Ten times a year we need the upper deck of an indoor quadcopter, which closes the frame over four arms and carries a lamp and a computer. Measured from its centre, x forward and y left, the arms lie at ±45° and ±135°; each takes M2.5x6 screws at 37 mm out, 8 mm either side, and 61 mm out, 12 mm either side, and has a cable opening 11 mm wide from 39.5 to 58.5 mm out, whose leads stay plugged in when the deck is lifted. The computer hangs below on a 58 x 23 mm hole pattern, a lead rises from it at (−20, 6), the lamp's two pins (2.54 mm apart along x) sit at (17, 46) and its supply wires at (−4, 46), and each arm presses inwards with up to 27 N.

Lifting the deck past connected leads decides the outline. A closed hole over each cable opening would trap them, so each corner has a notch 15 mm wide, open to the edge and reaching in to 39.5 mm from the centre. The two fingers left beside it are 9.5 mm wide and hold the outer screws.

The lamp needs a circuit and the arms need a tie, so one two-layer FR4 board does both, etched and routed. It is 1.6 mm thick, which leaves 4.4 mm of an M2.5x6 screw for the arm.

Between the corners the edge curves in to 50 mm from the centre, which still leaves 4 mm outside the lamp's supply wires. Eight slots of 22 x 6 mm lie inside; the inner rear one passes the computer's lead.

The model, in build123d:

```python
"""Top plate. Circuit board that ties the arms together and carries the lamp."""

from math import cos, hypot, radians, sin
from build123d import *

ARM_ANGLES = (315, 135, 45, 225)    # from the nose: rotors 1 to 4
WAY_X = 49
WAY_L = 19
NOTCH_W = 15
TOP_SCREWS = [(37, -8), (37, 8), (61, -12), (61, 12)]
TOP_T, TOP_R, TOP_W, TOP_WAIST = 1.6, 66, 34, 50
TOP_SLOTS, TOP_SLOT = (20, 37), (22, 6)
LAMP_AT, LAMP_PITCH, LAMP_HOLE, LAMP_LEAD_AT = (17, 46), 2.54, 0.9, (-4, 46)
M25_HOLE = 2.7
COMPUTER_HOLES = (58, 23)


def turned(x, y, angle):
    a = radians(angle)
    return x * cos(a) - y * sin(a), x * sin(a) + y * cos(a)


def on_arms(points):
    """Points given along an arm, for all four arms."""
    return [turned(x, y, a) for a in ARM_ANGLES for x, y in points]


def row(count, pitch, x=0, y=0, angle=0):
    return [(x + dx, y + dy) for dx, dy in (turned((i - (count - 1) / 2) * pitch, 0, angle) for i in range(count))]


def corners(length, width):
    return [(sx * length / 2, sy * width / 2) for sx in (1, -1) for sy in (1, -1)]


def top_plate_outline():
    with BuildSketch() as plate:
        with BuildLine():
            for a in (45, 135, 225, 315):
                corner = turned(TOP_R, TOP_W / 2, a)
                Line(turned(TOP_R, -TOP_W / 2, a), corner)
                ThreePointArc(corner, turned(TOP_WAIST, 0, a + 45), turned(TOP_R, -TOP_W / 2, a + 90))
        make_face()
        # The cable ways are open to the edge, so that the plate lifts off past the speed controllers' leads
        with PolarLocations(TOP_R, 4, 45):
            SlotOverall(2 * (TOP_R - WAY_X) + WAY_L, NOTCH_W, mode=Mode.SUBTRACT)
        fillet([v for v in plate.vertices() if hypot(v.X, v.Y) > TOP_R], 2)
        for r in TOP_SLOTS:
            with PolarLocations(r, 4):
                SlotOverall(*TOP_SLOT, rotation=90, mode=Mode.SUBTRACT)
    return plate.sketch


with BuildPart() as plate:
    extrude(top_plate_outline(), amount=TOP_T, dir=(0, 0, 1))
    with Locations(*on_arms(TOP_SCREWS), *corners(*COMPUTER_HOLES)):
        Hole(M25_HOLE / 2)
    with Locations(*row(2, LAMP_PITCH, *LAMP_AT), *row(2, LAMP_PITCH, *LAMP_LEAD_AT)):
        Hole(LAMP_HOLE / 2)

result = plate.part
```
